At the rear of a microscope objective, a round edge must trim the outgoing beam to 20 mm and reflect as little stray light as possible. The piece fits the objective's rear end face, a flat ring from 22 to 23.9 mm diameter, which is the datum. Inside it runs a 22 x 0.5 thread, 5 mm deep. A convex lens surface of 15.8 mm radius faces outward, with its apex 2.1 mm inside the datum. The piece may stand out 1 mm at most and must pass through an M25 port. It carries no load but its own tightening, and can be reached only from the rear. We make 2,000 objectives a year, each with one.

Stray light decides the shape. The 20 mm edge is a land only 0.2 mm long at the lens end. Behind it the wall opens to 20.4 mm, so light parallel to the axis clears it. The ring is turned from free-cutting brass and blackened all over.

A 23.6 mm flange, 1 mm thick, seats on the end face and uses all the height allowed. The threaded part reaches 3.2 mm inside. The lens apex sits within the bore, and the edge clears the curved glass by about 2 mm.

A 21.3 mm neck behind the flange gives the thread a run-out, so the flange can seat fully. It leaves a wall of 0.5 mm, enough for a part without load but a reason to tighten gently. Two slots, 1.5 mm wide and 0.6 mm deep, open to the rear for a pin spanner.

The model, in build123d:

```python
"""Aperture stop. Z = 0 is the outer face of the flange and Z rises toward the lens; the objective's rear end face, the datum, lies at Z = 1."""

import math
from build123d import *

FOCAL_LENGTH = 100  # 2x with a 200 mm tube lens
NA = 0.1
EDGE = 0.2  # broken edges
LEAD_IN = 0.3  # chamfer that starts a fine thread or a fit
STOP_D, STOP_FLANGE_H = 23.6, 1
STOP_BORE = 2 * NA * FOCAL_LENGTH  # the pupil
STOP_LAND, STOP_MOUTH = 0.2, 20.4  # knife edge, from which the wall falls away out of the beam
STOP_THREAD_D, STOP_H = 22, 4.2
STOP_NECK_D, STOP_NECK_W = 21.3, 1.2
SLOT_W, SLOT_REACH, SLOT_DEPTH = 1.5, 1.1, 0.6  # two spanner slots


def section(*corners):
    """Half section of a round piece, from its corners as (diameter, height)."""
    with BuildSketch(Plane.XZ) as sketch:
        Polygon(*[(d / 2, z) for d, z in corners], align=None)
    return sketch.sketch


def band(inner, outer, low, high):
    """Half section of a plain ring."""
    return section((inner, low), (outer, low), (outer, high), (inner, high))


def rims(piece, *corners):
    """The round edges of a piece at these corners."""
    circles = piece.edges().filter_by(GeomType.CIRCLE)
    return [e for e in circles if any(math.dist((2 * e.radius, e.arc_center.Z), c) < 0.001 for c in corners)]


def spanner_slots(bore, z):
    """Outline of two opposite slots that open into a bore."""
    with BuildSketch(Plane.XY.offset(z)) as sketch:
        SlotOverall(bore + 2 * SLOT_REACH, SLOT_W)
    return sketch.sketch


with BuildPart() as stop:
    revolve(band(STOP_BORE, STOP_D, 0, STOP_FLANGE_H))
    revolve(band(STOP_BORE, STOP_THREAD_D, STOP_FLANGE_H, STOP_H))
    revolve(band(STOP_NECK_D, STOP_THREAD_D, STOP_FLANGE_H, STOP_FLANGE_H + STOP_NECK_W), mode=Mode.SUBTRACT)
    revolve(section((STOP_BORE, 0), (STOP_MOUTH, 0), (STOP_BORE, STOP_H - STOP_LAND)), mode=Mode.SUBTRACT)
    chamfer(rims(stop, (STOP_THREAD_D, STOP_H)), LEAD_IN)
    chamfer(rims(stop, (STOP_D, 0)), EDGE)
    extrude(spanner_slots(STOP_BORE, 0), SLOT_DEPTH, mode=Mode.SUBTRACT)

result = stop.part
```
